The last gear of a micro servo carries the horn and also ends the swing. Heights are from its underside. An eight-tooth pinion (module 0.3, 20 degrees, shift +0.55) drives it at 31:8 from 5.85 mm away, with teeth from -0.6 to 4.1. The case's roof, from 5.7 to 6.9, has a 5.0 mm bearing bore and takes upward thrust. Two stops hang from the roof down to 4.2, between radii 3.05 and 5.1, with faces 115 degrees either side of centre and inner corners rounded at 0.75; contact must come at 95 degrees. Horns need a 20-tooth spline, 4.8 mm across, with its tip at 10.9, and an M2 screw reaching 3.1 mm in. Below, a 1.27 mm steel shaft must turn with the gear. The room round the teeth is 9.9 mm across. Stall is 0.216 N m. 20,000 a year.

Gear, journal, stop and spline share one torque path, so they are one piece of 7075 aluminium, turned from both ends.

The 31 teeth are 9.58 over the tips and 3.8 wide for 46 N at stall. Above them a 5.9 collar runs under the roof for thrust and carries a lug 40 degrees wide: 115 less half of that gives contact at 95. The lug's radius of 4.05 lies just inside the tooth roots at 4.11, so the hob passes it. Its foot is filleted at 0.75, since it stops the whole stall torque; the stops' rounded corners clear the fillet.

The journal is 4.97, with 0.03 to run. A groove 3.8 across lets the rotary spline broach run out. The M2 thread is 4 mm deep and leaves 0.9 of wall inside the spline's roots. The shaft is pressed into a 1.25 socket 3 mm deep, whose floor sets its height.

CAD program (CadQuery, mm):

```python
"""Output gear."""

import math
import cadquery as cq


class Gear:
    def __init__(self, module, teeth, shift, tip, backlash, angle=20):
        self.module = module
        self.teeth = teeth
        self.shift = shift
        self.tip = tip
        self.backlash = backlash
        self.angle = angle


LEAD_IN = 0.3
SHAFT_BEARING = 1.3
JOURNAL_BEARING = 5.0
RUN_PLAY, PRESS = 0.03, 0.02  # on the diameter
MODULE, BACKLASH = 0.3, 0.02  # the backlash is taken off each tooth's thickness
WHEEL = Gear(MODULE, 31, -0.55, 9.58, BACKLASH)
SPLINE = Gear(0.22, 20, 0, 4.8, 0, 30)  # micro servo spline, 20 teeth, 4.8 across
SHAFT_D = SHAFT_BEARING - RUN_PLAY
OUTPUT_Z, SPLINE_TIP = 21.6, 32.5
OUTPUT_L = SPLINE_TIP - OUTPUT_Z
JOURNAL_D = JOURNAL_BEARING - RUN_PLAY
SPLINE_L = 3.5
RELIEF_D, RELIEF_W = 3.8, 0.4  # the spline runs out in a groove just above the case's roof
OUTPUT_FACE, COLLAR_D, COLLAR_L = 3.8, 5.9, 1.8
THREAD_D, THREAD_L, TAP_DRILL, TAP_DRILL_L = 2.0, 4.0, 1.6, 5.0  # M2 horn screw
SOCKET_D, SOCKET_L = SHAFT_D - PRESS, 3.0  # the shaft is pressed to this hole's floor
LUG_R, LUG_ARC, LUG_FILLET = 4.05, 40, 0.75  # meets a stop under the case's roof, past each end of the swing


def level(z):
    return cq.Workplane("XY", origin=(0, 0, z))


def polar(r, angle):
    return r * math.cos(angle), r * math.sin(angle)


def root_d(gear):
    return gear.module * (gear.teeth - 2.5 + 2 * gear.shift)


def toothed(gear, z=0):
    """Outline of an involute gear with a tooth on +x."""
    pressure = math.radians(gear.angle)
    base = gear.module * gear.teeth / 2 * math.cos(pressure)
    root, tip, pitch = root_d(gear) / 2, gear.tip / 2, 2 * math.pi / gear.teeth
    foot = max(base, root)
    flank = [foot + (tip - foot) * share for share in (0, 0.1, 0.3, 0.6, 1)]

    def half(r):
        roll = math.acos(base / r)
        thick = math.pi / 2 + 2 * gear.shift * math.tan(pressure) - gear.backlash / gear.module
        return thick / gear.teeth + math.tan(pressure) - pressure - math.tan(roll) + roll

    outline = level(z).moveTo(*polar(root, -half(foot)))
    for k in range(gear.teeth):
        middle = k * pitch
        rise = [polar(r, middle - half(r)) for r in flank]
        fall = [polar(r, middle + half(r)) for r in flank]
        if foot > root:
            outline = outline.lineTo(*rise[0])
        outline = (
            outline.threePointArc(rise[1], rise[2])
            .threePointArc(rise[3], rise[4])
            .threePointArc(polar(tip, middle), fall[4])
            .threePointArc(fall[3], fall[2])
            .threePointArc(fall[1], fall[0])
        )
        if foot > root:
            outline = outline.lineTo(*polar(root, middle + half(foot)))
        outline = outline.threePointArc(
            polar(root, middle + pitch / 2), polar(root, middle + pitch - half(foot))
        )
    return outline.close()


# the collar bears under the case's roof, and carries the lug
lug_end = math.radians(LUG_ARC / 2)
lug = (
    level(OUTPUT_FACE)
    .lineTo(*polar(LUG_R, -lug_end))
    .threePointArc((LUG_R, 0), polar(LUG_R, lug_end))
    .close()
    .extrude(COLLAR_L)
)
collar = (
    level(OUTPUT_FACE)
    .circle(COLLAR_D / 2)
    .extrude(COLLAR_L)
    .union(lug)
    .edges("|Z")
    .edges("<X")
    .fillet(LUG_FILLET)
)

gear = (
    toothed(WHEEL)
    .extrude(OUTPUT_FACE)
    .union(collar)
    .union(level(0).circle(JOURNAL_D / 2).extrude(OUTPUT_L - SPLINE_L - RELIEF_W))
    .faces(">Z")
    .edges()
    .chamfer((JOURNAL_D - SPLINE.tip) / 2)
    .union(level(0).circle(RELIEF_D / 2).extrude(OUTPUT_L - SPLINE_L))
    .union(toothed(SPLINE, OUTPUT_L - SPLINE_L).extrude(SPLINE_L))
)

# lead-in for the roof's bore and the horn
lead_in = (
    cq.Workplane("XZ")
    .moveTo(SPLINE.tip / 2 - LEAD_IN, OUTPUT_L)
    .line(1, -1)
    .line(0, 1)
    .close()
    .revolve(360, (0, 0), (0, 1))
)
socket = (
    cq.Workplane("XZ")
    .polyline(
        [
            (0, 0),
            (SOCKET_D / 2 + 0.1, 0),
            (SOCKET_D / 2, 0.1),
            (SOCKET_D / 2, SOCKET_L),
            (0, SOCKET_L),
        ]
    )
    .close()
    .revolve(360, (0, 0), (0, 1))
)

result = (
    gear.cut(lead_in)
    .faces(">Z")
    .workplane(origin=(0, 0, OUTPUT_L))
    .cboreHole(TAP_DRILL, THREAD_D, THREAD_L, TAP_DRILL_L)
    .cut(socket)
)
```
